Two identical bars clamp a three-cell battery into a car tray, one near each end of its cells. Heights are from the seats on the posts, x from mid-bar.

- Posts: 22 mm round, at x ±140, each with an M6 thread 21 mm deep. Screws are M6 x 25 countersunk, head 13.4 mm, and must not stand out.
- Battery: three barrels 84 mm across at x 0 and ±82, lying square to the bar, crowns at height 24 mm, give or take 0.5 mm. Grip every case, crush none.
- The lid or base rim, up to height 27 mm, begins 14 mm outside the screw line. The other bar's screw line is 112 mm inside it.
- Room: up to height 45 mm.
- Loads: 330 N outward, 330 N along the row, 660 N from the lid or rim.
- Polished show part, 600 a year.

Gripping a case that varies calls for a spring, and not crushing it calls for a hard stop. The bar is both. Its outer scallops squeeze a nominal barrel by 0.5 mm. The middle one is 1 mm shallower, so it touches first and the bar bends until the 8 mm ears seat.

The band is 5.5 mm thick, and 6.5 mm at mid-span, where 330 N outward, all of it on the middle scallop, gives about 141 MPa before the springing is added (330 N x 280 mm / 4, over 164 mm³). The sum needs a test.

Scallops of 43 mm radius let the cusps enter the valleys and stop the battery sideways. Two peaks lengthen those flanks, to 60 mm overall. They reach 49 mm from the screw line, so two bars can face each other. The other edge is straight, 3 mm from the lid or rim, and acts as its stop.

The bar is milled from 6061-T6 flat bar as two outlines square to each other. The notch between the peaks has a 7 mm radius for the cutter. Countersinks of 15.4 mm sink the heads by 1 mm.

CAD program (OpenSCAD, mm):

```openscad
// Clamp bar.

$fn = 256;

BATTERY_T = 90;
CELL_D = 84;
CELL_PITCH = 82;
CELL_CROWN = (BATTERY_T + CELL_D) / 2;
SQUEEZE = 0.5;  // taken up by bars and case when the ears seat
POST_D = 22;
POST_LENGTH = 63;
POST_X = 140;
CLEARANCE_D = 6.6;
EAR_SINK_D = 15.4;
BAR_W = POST_D;
BAR_END = POST_X + POST_D / 2;
EAR_T = 8;
BAND_T = 5.5;
SCALLOP_R = CELL_D / 2 + 1;
ROOT_Y = CELL_CROWN - SQUEEZE - POST_LENGTH;
CAMBER = 1;  // the shallower middle scallop bears first, so the bar springs and grips an undersize case
CUSP_R = 3;
VALLEY_R = 25;
SHOULDER_R = 10;
UPPER_EDGE = [  // x, z, corner radius
    [0, BAR_W / 2, 7],
    [22, 25, 40],
    [CELL_PITCH / 2, 51, 4],
    [70, 18, 40],
    [105, BAR_W / 2, 80],
];
eps = 0.01;

// Rounds the inner corners of a 2D shape.
module fill_corners(r) {
    offset(r = -r) offset(delta = r) children();
}

// Points of an arc of radius r that rounds corner b between a and c.
function corner_arc(a, b, c, r, steps = 24) =
    let (
        u = (a - b) / norm(a - b),
        v = (c - b) / norm(c - b),
        half = acos(u * v) / 2,
        centre = b + (u + v) / norm(u + v) * r / sin(half),
        first = b + u * r / tan(half) - centre,
        start = atan2(first[1], first[0]),
        sweep = sign(cross(v, u)) * (180 - 2 * half)
    )
    [for (i = [0:steps])
        let (t = start + sweep * i / steps)
        centre + r * [cos(t), sin(t)]];

// The outer side of the band and ears, solid down past the lower edge.
module plan_outline() {
    fill_corners(SHOULDER_R) {
        fill_corners(VALLEY_R)
            for (x = [-CELL_PITCH, 0, CELL_PITCH])
                translate([x, ROOT_Y - SCALLOP_R]) circle(SCALLOP_R + BAND_T);
        translate([-BAR_END, -EAR_T]) square([2 * BAR_END, 2 * EAR_T]);
    }
}

// The space under the bar: three barrels and everything below y = 0.
module plan_relief() {
    depth = 2 * SCALLOP_R;

    fill_corners(CUSP_R) {
        for (p = [[-CELL_PITCH, 0], [0, -CAMBER], [CELL_PITCH, 0]])
            translate([p[0], ROOT_Y - SCALLOP_R + p[1]]) circle(SCALLOP_R);
        translate([-CELL_PITCH, -depth]) square([2 * CELL_PITCH, depth]);
    }
    for (side = [0, 1])
        mirror([side, 0])
            fill_corners(SHOULDER_R) {
                translate([CELL_PITCH, ROOT_Y - SCALLOP_R]) circle(SCALLOP_R);
                translate([CELL_PITCH - 10, -depth]) square([BAR_END, depth]);
            }
}

// The bar seen along the cells: a band round three barrels, with an ear at each end.
module bar_plan() {
    difference() {
        plan_outline();
        plan_relief();
    }
}

// The bar seen along the screws: a straight lower edge, round ears and two peaks.
module bar_front() {
    ear = BAR_W / 2;
    corners = concat(
        [for (i = [len(UPPER_EDGE) - 1:-1:1])
            [-UPPER_EDGE[i][0], UPPER_EDGE[i][1], UPPER_EDGE[i][2]]],
        UPPER_EDGE
    );
    path = concat(
        [[-POST_X, ear]],
        [for (c = corners) [c[0], c[1]]],
        [[POST_X, ear]]
    );
    upper = [for (i = [0:len(corners) - 1])
        each corner_arc(path[i], path[i + 1], path[i + 2], corners[i][2])];

    polygon(concat(
        [[-POST_X, -ear], [-POST_X, ear]],
        upper,
        [[POST_X, ear], [POST_X, -ear]]
    ));
    for (x = [-POST_X, POST_X])
        translate([x, 0]) circle(ear);
}

// Countersunk screw hole, sunk from z = 0 downwards.
module screw_hole() {
    translate([0, 0, -EAR_T - 1])
        cylinder(h = EAR_T + 2, d = CLEARANCE_D);
    translate([0, 0, -EAR_SINK_D / 2])
        cylinder(h = EAR_SINK_D / 2 + eps, r1 = 0, r2 = EAR_SINK_D / 2 + eps);
}

difference() {
    intersection() {
        linear_extrude(height = 2 * BAR_END, center = true) bar_plan();
        rotate([90, 0, 0])
            linear_extrude(height = 2 * BAR_END, center = true) bar_front();
    }
    for (x = [-POST_X, POST_X])
        translate([x, EAR_T, 0]) rotate([-90, 0, 0]) screw_hole();
}
```
